A stainless M10 x 1 screw, turning at up to 10 turns a second, drives the table of a microscope slide through a nut that has to run without regular oiling and push with up to 200 N; driving the table usually takes 20 N. The table's top lies 9 mm below the screw's axis and has two M3 threads, 9.5 mm to each side of it and 16.5 mm behind the nut's front face; a cover leaves 10 mm above the axis and 26 mm to each side, and the table 24 mm behind that face. In front, a coil spring of 13.5 mm outside diameter and 14 mm fitted length pushes a second nut away with 25 N to take up play: it crosses a gap of 4 mm and sits 5 mm deep in that second nut. Needed: 200 a year.

Acetal slides on stainless steel with little friction and no oil, so the nut is milled and tapped from it. Moulding wouldn't pay at 200 a year.

The block is 29 x 18 x 22 mm. Half its height is 9 mm, so it stands on the table with the thread on the axis and passes 1 mm under the cover. A cup 14 mm across and 5 mm deep in the front face takes the other end of the spring and keeps it centred.

Behind the cup 17 mm of thread remain. With a flank 0.54 mm high, 200 N and the spring's 25 N press with 225 / (17 x π x 9.35 x 0.54) = 0.83 MPa, which is low for acetal at rest. Running dry, acetal bears a pressure times speed of only about 0.1 MPa·m/s, and at 10 turns a second the thread slides at π x 9.35 x 10 = 294 mm/s, or 0.29 m/s. The usual 20 N and the spring press with 0.17 MPa, which gives 0.17 x 0.29 = 0.05 MPa·m/s, half of that. The full 200 N gives 0.83 x 0.29 = 0.24 MPa·m/s, which is too much to last: such a push must be short, or run at no more than 4 turns a second.

Two M3 screws go down through the block beside the thread, with their heads sunk 3.5 mm. They sit well behind the cup: there 2.8 mm of wall is left between hole and thread, but beside the cup it would be 0.8 mm.

The part in OpenSCAD (millimetres):

```openscad
// Lead nut.

$fn = 96;

NUT_W = 29;
NUT_H = 18;
NUT_L = 22;
NUT_FACE = 2;
CUP_D = 14;
CUP_DEEP = 5;
NUT_SCREWS = [for (y = [-9.5, 9.5]) [-14.5, y]];
SCREW_D = 10;

// M3 cap screw
CLEAR = 3.4;
SINK_D = 6;
SINK = 3.5;

eps = 0.01;

// A flat-bottomed hole along -z.
module bore(d, depth) {
    translate([0, 0, -depth])
        cylinder(d = d, h = depth + eps);
}

// A through hole along -z, counterbored for a cap screw.
module sunk() {
    bore(CLEAR, 50);
    bore(SINK_D, SINK);
}

// The origin is on the screw's axis, in the front face with the spring's cup; y is up and z points forward.
module nut_block(height, length) {
    difference() {
        translate([-NUT_W / 2, -height / 2, -length])
            cube([NUT_W, height, length]);
        bore(SCREW_D, length + eps);
        bore(CUP_D, CUP_DEEP);
    }
}

difference() {
    nut_block(NUT_H, NUT_L);
    for (p = NUT_SCREWS)
        translate([p[1], NUT_H / 2, p[0] - NUT_FACE])
            rotate([-90, 0, 0])
                sunk();
}
```
